Room air for a bath circulator's condenser, 92 m³/h, enters through the cabinet's front wall, by a frame window 136 mm wide and 20 to 158 mm above the bench; the wall must stop a 12 mm finger and come off with a screwdriver for cleaning. From the cabinet's centre, the frame's front is 158 mm ahead and its sides 86 mm out, with M4 threads in the sides 147 mm ahead and 305 mm up; the side panels, 89 mm out, end 133.5 mm ahead, and the deck's side rims hang to 346 mm, inner faces 89 mm out. The 1.5 mm base, underside 6 mm up, has a 7 mm hole on the centre line 147 mm ahead, between 8 mm screw heads 38 mm to each side, and a grip pulls up with 96 N on three M3 screws 60 mm apart at 342 mm, whose heads, 2.4 mm high behind the wall, enter 7 mm holes in the frame; 2,000 a year.

Cleaning at the bench decides how this wall is held: two side screws and a hook at the foot. It is 1 mm DC01 steel, punched, bent, formed and powder coated.

- **Slots:** 33 of 40 × 4.5 mm open 59 cm², so 92 m³/h enters at 4.3 m/s, and no finger does.
- **Sides:** returns 25.5 mm deep reach back to the frame's threads and leave a 1 mm seam to the side panels. Their tops step in 2 mm and end 3 mm up behind the deck's rims.
- **Dimples:** 2 mm deep, they bridge the gap to the frame and sink the screw heads by as much. Their 9 mm floor takes an 8 mm head.
- **Foot:** a pip 1.3 mm high enters the base's hole and stays within its 1.5 mm thickness. Notches pass the two screw heads.
- **Grip load:** 96 N on three screws is 32 N each, or 32 / (3 × 1) = 11 MPa on the holes. The foot, pressed up under the base, helps the side screws to hold it.

The model, in build123d:

```python
"""Front panel."""

from math import radians, tan
from build123d import *

T = 1
M3_CLEAR = 3.4
M4_CLEAR = 4.5
HALF_W, HALF_D, FOOT_H, FLANGE = 89, 160, 6, 20
BOTTOM = FOOT_H - T
PANEL_TOP = 349
SEAM_Y, JOGGLE_Z, JOGGLE = 134, 339, 2
SLOT_H, SLOT_PITCH, SLOT_Z, SLOT_ROWS = 4.5, 12, 28.5, 12
END_SLOT, END_COLUMN = 40, 46
DIMPLE_Y, DIMPLE_Z, DIMPLE_D = 147, 305, 9
END_SCREW_Y, FRAME_SCREW_X = 147, 38
PIP_D, PIP_H = 4, 1.3  # hooks the front panel's foot into the base
DECK_Z = 356
RIM = 10
FRONT_GRIP = (-60, 0, 60)
BACK_GRIP = (-72, -45, 45, 72)
GRIP_SCREW_Z = -4
X = Vector(1, 0, 0)
Z = Vector(0, 0, 1)
UP = (Align.CENTER, Align.CENTER, Align.MIN)


def at(point, way=Z, x_dir=None):
    """A place whose z points along way."""
    return Plane(origin=point, x_dir=x_dir, z_dir=way).location


def route(corners, r):
    """Straights through the corners, joined by bends."""
    corners = [Vector(p) for p in corners]
    here = corners[0]
    with BuildLine() as path:
        for a, b, c in zip(corners, corners[1:], corners[2:]):
            u, v = (b - a).normalized(), (c - b).normalized()
            back = r * tan(radians(u.get_angle(v)) / 2)
            if (b - u * back - here).length > 0.001:
                Line(here, b - u * back)
            here = b + v * back
            TangentArc(b - u * back, here, tangent=u)
        Line(here, corners[-1])
    return path.wire()


def fold(plane, middle, t, start, end):
    """Sheet folded along a middle line with an inner radius of t, from start to end along the plane's normal."""
    with BuildPart() as sheet:
        with BuildSketch(plane.offset(start)):
            trace(route(middle, 1.5 * t), t)
        extrude(amount=end - start, dir=plane.z_dir)
    return sheet.part


def block(xs, ys, zs):
    """A box between two values on each axis."""
    return Solid.make_box(*(abs(b - a) for a, b in (xs, ys, zs)), Plane((min(xs), min(ys), min(zs))))


def pins(plane, points, d, depth=None):
    """Cylinders on a plane, to cut holes with: to a depth, or right through."""
    with BuildPart() as cutters:
        with BuildSketch(plane), Locations(*points):
            Circle(d / 2)
        extrude(amount=depth or 600, both=not depth)
    return cutters.part


FRONT_GRIP_HOLES, BACK_GRIP_HOLES = ([(x, DECK_Z - RIM + GRIP_SCREW_Z) for x in row] for row in (FRONT_GRIP, BACK_GRIP))


def joggle(side):
    """Middle line of a panel's top edge, which steps in under the deck's rim."""
    x = HALF_W - T / 2
    return [(side * x, JOGGLE_Z), (side * (x - JOGGLE), JOGGLE_Z + 6), (side * (x - JOGGLE), PANEL_TOP)]


def end_panel(end, half, rows):
    """A front or back face with its foot flange, three columns of slots and the holes for the grip."""
    y, low, foot = end * (HALF_D - T / 2), BOTTOM + T / 2, HALF_W - FLANGE - 2
    with BuildPart() as panel:
        add(block((-half, half), (y - T / 2, y + T / 2), (BOTTOM, DECK_Z - RIM - 0.3)))
        add(block((-foot - 2, foot + 2), (y - T, y + T), (0, BOTTOM + 3)), mode=Mode.SUBTRACT)  # bend reliefs
        add(fold(Plane.YZ, [(end * (HALF_D - FLANGE - 2), low), (y, low), (y, 20)], T, -foot, foot))
        with BuildSketch(Plane.XZ):
            with Locations(*[(END_COLUMN * (i - 1), SLOT_Z + SLOT_PITCH * k) for i, count in enumerate(rows) for k in range(count)]):
                Rectangle(END_SLOT, SLOT_H)
        extrude(amount=-end * HALF_D, mode=Mode.SUBTRACT)
        add(pins(Plane.XZ, FRONT_GRIP_HOLES if end > 0 else BACK_GRIP_HOLES, M3_CLEAR), mode=Mode.SUBTRACT)
        for x in (-FRAME_SCREW_X, FRAME_SCREW_X):  # notches pass the frame's screws
            add(block((x - 5, x + 5), (0, end * (END_SCREW_Y + 5)), (0, FOOT_H)), mode=Mode.SUBTRACT)
    return panel.part


def front_blank():
    x, y = HALF_W - T / 2, HALF_D - T / 2
    with BuildPart() as panel:
        add(end_panel(1, HALF_W - 2 * T, [SLOT_ROWS - 1] * 3))  # slots
        for side in (-1, 1):
            add(fold(Plane.XY, [(side * x, SEAM_Y + 0.5), (side * x, y), (side * (x - 5), y)], T, BOTTOM, JOGGLE_Z - 5))
            add(fold(Plane.XZ, [(side * x, DIMPLE_Z), *joggle(side)], T, 2.5 * T - HALF_D, -SEAM_Y - 0.5))
        add(pins(Plane.YZ, [(DIMPLE_Y, DIMPLE_Z)], M4_CLEAR), mode=Mode.SUBTRACT)
    return panel.part


with BuildPart() as panel:
    add(front_blank())
    for x, mode in ((HALF_W - T, Mode.ADD), (HALF_W, Mode.SUBTRACT)):  # dimples that sink the screws
        with Locations(*[at((s * x, DIMPLE_Y, DIMPLE_Z), X * -s) for s in (-1, 1)]):
            Cone(DIMPLE_D / 2 + JOGGLE, DIMPLE_D / 2, JOGGLE, align=UP, mode=mode)
    for z, mode in ((FOOT_H, Mode.ADD), (BOTTOM, Mode.SUBTRACT)):
        with Locations((0, END_SCREW_Y, z)):
            Cone(PIP_D / 2 + PIP_H, PIP_D / 2, PIP_H, align=UP, mode=mode)
    add(pins(Plane.YZ, [(DIMPLE_Y, DIMPLE_Z)], M4_CLEAR), mode=Mode.SUBTRACT)

result = panel.part
```
